Design the front closure of a small greased gear case. It also carries the output shaft's front bearing. Datum: the output axis, and the case's joint face, with forward positive.

The case has a 43.00 mm bore (H6), 2.8 mm deep, centred 4 mm below the axis. Four M4 threads lie 20 mm to each side, 16 mm above and 24 mm below the axis. A sealing ring, 43.2 to 48.6 mm in diameter, lies in a recess of the case round the bore.

The bearing is a 608 (8 × 22 × 7 mm), its rear face at 0. Its seat must lie within 0.015 mm of true to the surface that centres you in the case's bore, and the bearing takes about 52 N from the gear. Behind you, the pinion ends at -3.1 mm, 18.8 mm below the axis. Ahead, a rotating coupling starts at 11.2 mm. The case gets hot. Volume: 50,000 a year.

The bearing's position rules this part: 0.015 mm between its seat and the spigot that enters the case's bore. I die-cast the cover in aluminium A380, then machine joint face, spigot and bearing seat in one set-up, so that clamping errors don't come between them.

A spigot of 42.99 mm, h7, centres the cover in the bore. Its play there is 0.010 to 0.051 mm, so the bearing can lie up to 0.026 mm further off the bore's centre; that the shaft still runs freely at the widest play is to be tested. It is 2.4 mm long, which stops it 0.7 mm short of the pinion's end, and chamfered to enter easily.

The bearing is pressed into a 21.99 mm seat, 7 mm deep; its hold when hot is to be tested. A lip 2.5 mm thick closes the seat in front, with a 17 mm hole that leaves shaft and inner ring free. The boss ends at 9.5 mm, 1.7 mm behind the coupling.

The flange is 3.5 mm thick and follows the sealing ring, with an ear at each screw. The ears seat metal to metal on the case, so screw torque doesn't set the squeeze of the seal. The outer walls have draft for the die.

CAD program (CadQuery, mm):

```python
"""Gear cover, as machined.

The origin is on the output axis, 0.8 mm behind the joint face, at the floor
of the sealing ring's recess; z runs forward and y up.
"""

from math import acos, cos, hypot, radians, sin, tan
import cadquery as cq

CUP_Y = -4
CUP_R = 24.5
CUP_BORE = 43
EAR_R = 4.5
EARS = [(x * 20, CUP_Y + y * 20) for x in (-1, 1) for y in (-1, 1)]
EAR_FILLET = 2
GASKET_GAP = 0.8
COVER_T = 3.5
SPIGOT_D = CUP_BORE - 0.01
SPIGOT_L = 2.4
BEARING_D = 22
OUTPUT_BEARING_Z = GASKET_GAP
BEARING_SEAT = BEARING_D - 0.01


def post(at, d, z0, z1, draft):
    """A round post or hole, d across at z0 and widening toward z1."""
    length = abs(z1 - z0)
    cone = cq.Solid.makeCone(
        d / 2,
        d / 2 + length * tan(radians(draft)),
        length,
        cq.Vector(*at, z0),
        cq.Vector(0, 0, 1 if z1 > z0 else -1),
    )
    return cq.Workplane(obj=cone)


def polar(r, angle):
    """A point at a radius and angle about the cup's centre."""
    return r * cos(angle), CUP_Y + r * sin(angle)


def flange(z0, z1):
    """The round joint with its four ears, narrowing toward z1."""
    reach = hypot(20, 20)
    neck_r = CUP_R + EAR_FILLET
    # half the angle between the fillet centres on either side of an ear
    half = acos(
        (reach**2 + neck_r**2 - (EAR_R + EAR_FILLET) ** 2) / (2 * reach * neck_r)
    )

    def ear_end(ear, angle):
        """Where the ear's arc meets the fillet centred at this angle."""
        ex, ey = polar(reach, ear)
        fx, fy = polar(neck_r, angle)
        k = EAR_R / (EAR_R + EAR_FILLET)
        return ex + k * (fx - ex), ey + k * (fy - ey)

    outline = cq.Workplane("XY", origin=(0, 0, z0)).moveTo(
        *polar(CUP_R, radians(45) + half)
    )
    for degrees in (135, 225, 315, 405):
        ear = radians(degrees)
        outline = (
            outline.threePointArc(
                polar(CUP_R, ear - radians(45)), polar(CUP_R, ear - half)
            )
            .tangentArcPoint(ear_end(ear, ear - half), relative=False)
            .tangentArcPoint(ear_end(ear, ear + half), relative=False)
            .tangentArcPoint(polar(CUP_R, ear + half), relative=False)
        )
    return outline.close().extrude(z1 - z0, taper=1.5)


top, seat = GASKET_GAP + COVER_T, OUTPUT_BEARING_Z + 7

spigot = (
    cq.Workplane("XY", origin=(0, CUP_Y, GASKET_GAP - SPIGOT_L))
    .circle(SPIGOT_D / 2)
    .extrude(SPIGOT_L)
    .faces("<Z")
    .edges()
    .chamfer(0.4)
)
bearing = (
    cq.Workplane("XY", origin=(0, 0, GASKET_GAP))
    .circle(BEARING_SEAT / 2)
    .extrude(seat - GASKET_GAP)
)

result = (
    flange(GASKET_GAP, top)
    .union(post((0, 0), BEARING_D + 6, seat + 2.5, top, 3))
    .union(spigot)
    .cut(post((0, CUP_Y), CUP_BORE - 5, GASKET_GAP, GASKET_GAP - SPIGOT_L, 5))
    .cut(bearing)
    .cut(post((0, 0), 17, seat + 2.5, seat - 1, 3))
)
for at in EARS:
    result = result.cut(post(at, 4.5, GASKET_GAP, top, 2))
```
